Design the pinion that takes a servomotor's torque into the shoulder gear of a robot. All distances are from the motor's flange. The motor shaft is 32 mm thick and 50 long, with a 10 mm wide key and an M8 thread in its end. The pinion drives three wheels at once, each with 93 teeth of module 1.5, on axes 85.5 mm from the shaft's; their teeth lie between 73 and 97 mm. A lip seal for a 48 mm track sits at 44 to 52 mm and parts the oil from the motor, and the pinion must pass through it when the motor is drawn off. The drive is limited to 77 N·m at its peak, and top speed is 5,100 rpm. 1,000 are made a year.

The centre distance leaves 21 teeth: 2 × 85.5 / 1.5 − 93. The tip circle is 34.5, so the teeth slip through the 48 mm seal with the motor.

Three meshes share the torque, about 1.6 kN each. Over 20 mm of common face that bends the teeth with roughly 165 MPa, which suits case-hardened 16MnCr5. The teeth are hobbed.

The rear end is a 48 mm socket over the motor shaft, with a keyway in its bore. Its ground outside is the seal's track, and it runs to 55 mm, past the seal. Between socket and teeth the pinion necks down to 27, just under the root circle, for 22 mm. A 56 mm hob needs that length to run out before it meets the socket.

A sharp front edge on the socket would cut the seal's lip as the motor goes in. So the socket has a smooth 30° lead-in over its last 3 mm, from 48 down to 44.5, which starts at 52 mm, where the seal ends. And if the keyway ended blind at 44 mm, a slotting tool couldn't run out. The keyway's corners reach a diameter of 39.9, so the bore has a groove there, 41 mm in diameter, from 44 to 48 mm, which leaves a wall of 3.5 under the seal's track.

A 9 mm hole through the toothed end takes a long M8 screw into the shaft. A copper sealing washer under the screw's head keeps the oil from passing through this hole to the motor.

The model, in CadQuery:

```python
"""A2 pinion."""

import math
import cadquery as cq

CLEAR_D = 9  # ISO 273, for M8
KEY_WIDTH, KEY_HEIGHT, KEY_SEAT = 10, 8, 5  # DIN 6885
BACKLASH = 0.1
HOB_D = 56
SHAFT_D, SHAFT_L = 32, 50
SOCKET_D, SOCKET_FROM, SOCKET_KEYWAY = 48, 6, 44  # of the main pinions, from the motor's flange
RUNOUT_D, RUNOUT_L = 41, 4  # the groove in the bore where the keyway's slotting tool runs out
LEAD_D, LEAD_L = 44.5, 3  # the socket's smooth lead-in for the seal's lip: its small end, its length
MODULE, TEETH, START, END = 1.5, 21, 77, 98  # module, teeth, from, to
EDGE = 0.5


def polar(radius, angle):
    return (radius * math.cos(angle), radius * math.sin(angle))


def tooth_half_angle(module, teeth, radius, backlash):
    """Of a 20 degree involute tooth."""
    pitch = module * teeth / 2
    roll = [math.acos(min(pitch * math.cos(math.radians(20)) / r, 1)) for r in (pitch, radius)]
    return (math.pi * module / 2 - backlash) / (2 * pitch) + math.tan(roll[0]) - roll[0] - math.tan(roll[1]) + roll[1]


def tooth_outline(plane, module, teeth, backlash):
    """With a tooth on +x."""
    pitch = module * teeth / 2
    root, tip = pitch - 1.25 * module, pitch + 1.1 * module
    foot = max(root, pitch * math.cos(math.radians(20)))
    radii = [foot + (tip - foot) * k / 4 for k in range(5)]
    halves = [tooth_half_angle(module, teeth, r, backlash) for r in radii]
    sketch = plane.moveTo(*polar(root, -halves[0]))
    for middle in (2 * math.pi * k / teeth for k in range(teeth)):
        rising = [polar(r, middle - h) for r, h in zip(radii, halves)]
        falling = [polar(r, middle + h) for r, h in zip(radii, halves)][::-1]
        if root < foot:
            sketch = sketch.lineTo(*rising[0])
        sketch = sketch.spline(rising[1:], includeCurrent=True)
        sketch = sketch.lineTo(*falling[0]).spline(falling[1:], includeCurrent=True)
        if root < foot:
            sketch = sketch.lineTo(*polar(root, middle + halves[0]))
        sketch = sketch.threePointArc(
            polar(root, middle + math.pi / teeth),
            polar(root, middle + 2 * math.pi / teeth - halves[0]),
        )
    return sketch.close()


def tooth_gaps(module, teeth, start, end):
    """What a hob takes from a blank."""
    plane = cq.Workplane("XY", origin=(0, 0, start))
    gear = tooth_outline(plane, module, teeth, BACKLASH).extrude(end - start)
    return (
        cq.Workplane("XY", origin=(0, 0, start))
        .circle(module * (teeth / 2 + 2.1))
        .extrude(end - start)
        .cut(gear)
    )


neck = math.floor(MODULE * (TEETH - 2.5) - 0.5)
step = (SOCKET_D - neck) / 2
socket_end = START - math.ceil(math.sqrt(step * (HOB_D - step)))
tip_d = MODULE * (TEETH + 2)

# corners (diameter, z)
outside = [
    (SOCKET_D - 2 * EDGE, SOCKET_FROM),
    (SOCKET_D, SOCKET_FROM + EDGE),
    (SOCKET_D, socket_end - LEAD_L),
    (LEAD_D, socket_end),
    (neck, socket_end),
    (neck, START),
    (tip_d, START),
    (tip_d, END - EDGE),
    (tip_d - 2 * EDGE, END),
]
inside = [
    (SHAFT_D + 2 * EDGE, SOCKET_FROM),
    (SHAFT_D, SOCKET_FROM + EDGE),
    (SHAFT_D, SOCKET_KEYWAY),
    (RUNOUT_D, SOCKET_KEYWAY),
    (RUNOUT_D, SOCKET_KEYWAY + RUNOUT_L),
    (SHAFT_D, SOCKET_KEYWAY + RUNOUT_L),
    (SHAFT_D, SHAFT_L),
    (CLEAR_D + 2 * EDGE, SHAFT_L),
    (CLEAR_D, SHAFT_L + EDGE),
    (CLEAR_D, END - EDGE),
    (CLEAR_D + 2 * EDGE, END),
]
blank = (
    cq.Workplane("XZ")
    .polyline([(d / 2, z) for d, z in outside + inside[::-1]])
    .close()
    .revolve(360, (0, 0, 0), (0, 1, 0))
)

keyway_top = SHAFT_D / 2 + KEY_HEIGHT - KEY_SEAT + 0.3
keyway = cq.Workplane("XY", origin=(0, 0, SOCKET_FROM)).box(
    keyway_top, KEY_WIDTH, SOCKET_KEYWAY - SOCKET_FROM, centered=(False, True, False)
)

result = blank.cut(keyway).cut(tooth_gaps(MODULE, TEETH, START, END))
```
